In the outlet of a spa air blower, this moving piece carries a rubber seal, Ø29 × 1.5 mm with a 3 mm hole, that shuts against returning water and opens to air at about 1 kPa. Upward from the crest of the seat, which touches the seal on Ø25.8, a fixed guide with a Ø4.2 bore has its stop, Ø7.6, at 11.7 mm and its top face at 26.5 mm; guide ribs in the surrounding bore leave Ø31.5 free. A spring of Ø14 outside and Ø12.8 inside presses with 0.5 N when shut, the lift must be at least 6.5 mm, and seal, spring and guide should come out with the piece as one unit; wet air up to 80 °C, 30,000 a year.

A disc on a stem is enough. The disc is Ø29 and 2.5 mm thick, which leaves 8 mm of lift to the stop. A low rim of Ø12.2 on its back centres the spring.

With so little spring force, a rubber face backed all over would not follow an uneven seat. So the disc is relieved by 0.6 mm outside 11.5 mm radius. There the seal's edge bends as a lip, and is backed once water presses on it.

I choose acetal, injection moulded: it slides well in the guide and can be hot staked. A 3.4 mm stud goes through the seal's 3 mm hole, and its staked head pinches the rubber by 0.2 mm and shuts the hole. The stem tapers from 4 to 3.4 mm. Its end is staked above the guide with 1 mm of slack, which makes the four pieces one cartridge.

CAD program (FreeCAD, mm):

```python
"""Poppet.

Z points up from the disc's face on the seal. With the valve shut, that face is 1.2 mm above the seat's crest:
the seal's 1.5 mm less 0.3 mm by which its rim bends.
"""

import FreeCAD as App
import Part
from FreeCAD import Vector

UPPER_H, LOWER_H, STEP_H = 62, 89, 36
CAP_H = 50
INTAKE_GAP = 13
NECK_H = 28
SEAT_H = 1.5
SEAL_T = 1.5
SEAL_PINCH = 0.2
SEAL_BEND = 0.3
SEAL_BACKED_R = 9.5
SEAL_RELIEF = 0.6
POPPET_R, POPPET_T, STEM_R, STEM_SLACK, STUD_R, STUD_HEAD = 14.5, 2.5, 2, 1, 1.7, 1.2
GUIDE_T = 3
SPRING_GUIDE_D = 12.2
SHOULDER_Z = CAP_H + INTAKE_GAP
JOINT_Z = SHOULDER_Z + LOWER_H
ROOF_Z = JOINT_Z + UPPER_H + STEP_H
NECK_TOP = ROOF_Z + NECK_H
POPPET_Z = ROOF_Z + SEAT_H + SEAL_T - SEAL_BEND  # with the valve shut; the spring bends the seal's free rim back on the seat
GUIDE_Z = NECK_TOP - GUIDE_T  # underside of the guide's plate, where the spring bears
SPRING_H = GUIDE_Z - POPPET_Z - POPPET_T


def turned(*corners):
    """Half section through corners (r, z), revolved about Z."""
    points = [Vector(r, 0, z) for r, z in corners]
    face = Part.Face(Part.makePolygon(points + points[:1]))
    return face.revolve(Vector(0, 0, 0), Vector(0, 0, 1), 360)


def ring(bore, outside, height):
    return Part.makeCylinder(outside / 2, height).cut(Part.makeCylinder(bore / 2, height))


staked = True

tip = POPPET_T + SPRING_H + GUIDE_T + STEM_SLACK

# The disc is relieved behind the seal's rim, which follows the seat as a lip and is backed once water stands on it
poppet = turned((0, 0), (SEAL_BACKED_R, 0), (SEAL_BACKED_R + 2, SEAL_RELIEF), (POPPET_R, SEAL_RELIEF), (POPPET_R, POPPET_T),
                (STEM_R, POPPET_T), (STUD_R, tip), (0, tip))
# A rim centres the spring
poppet = poppet.fuse(ring(SPRING_GUIDE_D - 2.2, SPRING_GUIDE_D, 2).translated(Vector(0, 0, POPPET_T)))
# Stud through the seal
poppet = poppet.fuse(Part.makeCylinder(STUD_R, SEAL_T - SEAL_PINCH, Vector(0, 0, SEAL_PINCH - SEAL_T)))
# Hot-staked heads: one squeezes the rubber and shuts its hole, the other keeps spring and guide on the stem
if staked:
    head = turned((0, 0), (2 * STUD_R, 0), (2 * STUD_R - 0.2, STUD_HEAD), (0, STUD_HEAD))
else:
    head = turned((0, 0), (STUD_R, 0), (STUD_R - 0.1, 4 * STUD_HEAD), (0, 4 * STUD_HEAD))
poppet = poppet.fuse(head.mirror(Vector(0, 0, 0), Vector(0, 0, 1)).translated(Vector(0, 0, SEAL_PINCH - SEAL_T)))
poppet = poppet.fuse(head.translated(Vector(0, 0, tip)))

result = poppet.removeSplitter()
Part.show(result)
```
